People lift the nose of a wheeled robot by this grip, pulling up with as much as 500 N anywhere along it, often in wet gloves. One end sits in a nylon stand bolted to the deck and the other carries a loose nylon end piece that nothing else supports; both have sockets 18.3 mm across and 30 mm deep, their mouths are 78 mm apart, and an M6 screw comes through each socket's floor along the axis and reaches 13 mm in. Fifty a year are needed.

Only the stand holds the bar, so it works as a cantilever. A 500 N pull at the far end of the grip gives 500 × 78 = 39 Nm at the stand's mouth. A solid 18 mm bar has a section modulus of 573 mm³, so it sees 68 MPa, which 6061-T6 carries easily, and it bends by about 0.2 mm.

Solid bar also takes the screws directly: each end has an M6 thread 18 mm deep, more than the 13 mm that the screw reaches. A tube would need plugs.

The length is 78 + 2 × 30 = 138 mm, so the bar fills both sockets. It is sawn from stock round and drilled and tapped in a jig. Powder coat keeps out the weather; at 0.07 mm a side it still leaves about 0.16 mm of play in the sockets.

The model, in CadQuery:

```python
"""Handle bar."""

import cadquery as cq

HANDLE_D = 18
HANDLE_GAP = 78
HANDLE_SOCKET = 30

length = HANDLE_GAP + 2 * HANDLE_SOCKET

result = (
    cq.Workplane("XY")
    .circle(HANDLE_D / 2)
    .extrude(length)
    .faces(">Z")
    .workplane()
    .hole(6, 18)
    .faces("<Z")
    .workplane()
    .hole(6, 18)
)
```
